We need the main sheet of a hinged lid over a wire drawing tank. Datum is the hinge axis. The tank's top edge lies 10 mm below it and runs level to a knee 313 mm in front, then falls at 54° for 264 mm, of which the lid covers the first 211 mm. The tank is 750 mm wide outside; separate 1.5 mm end pieces close the lid's sides, flush with it.

Two 16 mm hinge barrels on the axis join the lid's rear. A fixed apron's upper edge stands 213 mm down the slope from the knee, 5.5 mm above the line of the tank's edge; fingers must not be sheared there. A rubber trim grips the last 8 mm of the lid's front edge and covers it; the trim's fin keeps spray and run-off behind the apron. A bow handle with two M5 threads, 88 mm apart, goes on the slope. A rib along the middle takes a gas spring.

Inside is warm soap spray. People pull with up to 250 N. The lid is in full view and should be light. Forty a year.

Spray inside and a visible outside point to polished 304 stainless, with no paint to chip. One laser-cut blank with four bends makes the whole section, so there are no seams across the top. At 1.5 mm it weighs about 5 kg (0.59 × 0.75 m), and the bends give the stiffness.

The top stands 22 mm above the tank's edge and follows its knee. The rear upstand lies 8 mm in front of the axis, so it touches the hinge barrels for welding. Its lower edge turns in by 12 mm, which stiffens it.

The front lip is 18 mm long and leans inward by 20°. It ends about 205 mm down the slope, more than 8 mm from the apron's edge, so the two steel edges never pass each other.

The sheet is 747 mm wide, which leaves 1.5 mm a side for the end pieces. Two 5.5 mm holes take the handle, 165 mm down the slope.

CAD program (build123d, mm):

```python
"""Lid."""

import math
from build123d import *

UP = (0, 0, 1)
RIGHT = (1, 0, 0)
BACK = (0, 1, 0)
CLEAR = {4: 4.5, 5: 5.5, 6: 6.6, 8: 9, 10: 11, 12: 13.5, 16: 17.5}  # clearance holes, ISO 273
TANK_X0 = 165
TANK_X1 = 915
TANK_Z1 = 1180
TANK_W = TANK_X1 - TANK_X0
KNEE_Y = -345
SLOPE = 54
LID_AXIS_Y = -32
LID_AXIS_Z = 1190
LID_T = 1.5
LID_H = 22
LID_SLOPE_L = 211
LID_LIP, LIP_SLANT = 18, 20  # the front lip leans in and ends level with the apron's top, so that no steel edge passes another
LID_HEM = 12
KNUCKLE_D = 16
HANDLE_SPAN, HANDLE_AT = 88, 165


def sin(degrees):
    return math.sin(math.radians(degrees))


def cos(degrees):
    return math.cos(math.radians(degrees))


def tan(degrees):
    return math.tan(math.radians(degrees))


def down_slope(knee, along, above=0):
    """A point of the tank's sloping front, as (y, z)."""
    return knee[0] - along * cos(SLOPE) - above * sin(SLOPE), knee[1] - along * sin(SLOPE) + above * cos(SLOPE)


LID_KNEE = (KNEE_Y - LID_AXIS_Y, TANK_Z1 - LID_AXIS_Z)


def at(point, z=UP, x=None):
    """A place: its origin, and the way its z points."""
    return Plane(point, x or (BACK if abs(z[0]) == 1 else RIGHT), z).location


def outline(points, plane=Plane.XY):
    """A closed outline; a third number rounds that corner, or chamfers it if it is negative."""
    with BuildSketch(plane) as sketch:
        with BuildLine():
            Polyline(*[p[:2] for p in points], close=True)
        make_face()
        for p in points:
            if len(p) > 2:
                (fillet if p[2] > 0 else chamfer)(sketch.vertices().sort_by_distance((p[0], p[1], 0))[0], abs(p[2]))
    return sketch.sketch


def folded(points, thickness, radius, plane):
    """The section of a bent sheet: one face follows the points, and the metal lies to their left."""
    ways = [(Vector(b) - Vector(a)).normalized() for a, b in zip(points, points[1:])]
    near, far = [], []
    for p, u, v in zip(points, ways[:1] + ways, ways + ways[-1:]):
        q = Vector(p) + Vector(-u.Y - v.Y, u.X + v.X) * (thickness / (1 + u.dot(v)))
        turn = u.cross(v).Z
        radii = [(), ()] if abs(turn) < 1e-6 else [(radius + thickness,), (radius,)][::1 if turn > 0 else -1]
        near.append((*p, *radii[0]))
        far.append((q.X, q.Y, *radii[1]))
    return outline(near + far[::-1], plane)


def drill(points, way, d, depth):
    """Holes that start at the points and go that way. Tapped holes are drawn at the thread's size."""
    with Locations(*[at(p, way) for p in points]):
        Cylinder(d / 2, depth, align=(Align.CENTER, Align.CENTER, Align.MIN), mode=Mode.SUBTRACT)


def on_lip(down, inside=0):
    """A point (y, z) so far down the shut lid's front lip, and so far inside its outer face."""
    return down_slope(LID_KNEE, LID_SLOPE_L - down * sin(LIP_SLANT) - inside * cos(LIP_SLANT), LID_H - down * cos(LIP_SLANT) + inside * sin(LIP_SLANT))


def lid_profile():
    """The lid's outside about its hinge axis, shut, from the rear lower edge over the top to the front upper edge."""
    rear, (knee_y, low) = -KNUCKLE_D / 2, LID_KNEE
    return [(rear, low), (rear, low + LID_H), (knee_y - LID_H * tan(SLOPE / 2), low + LID_H), on_lip(0)]


rear, *top = lid_profile()
with BuildPart() as lid:
    extrude(folded([(rear[0] - LID_HEM, rear[1]), rear, *top, on_lip(LID_LIP)], LID_T, LID_T, Plane.YZ), TANK_W / 2 - LID_T, both=True)
    drill([(s * HANDLE_SPAN / 2, *down_slope(LID_KNEE, HANDLE_AT, LID_H + 1)) for s in (-1, 1)], (0, sin(SLOPE), -cos(SLOPE)), CLEAR[5], LID_T + 2)

result = lid.part
```
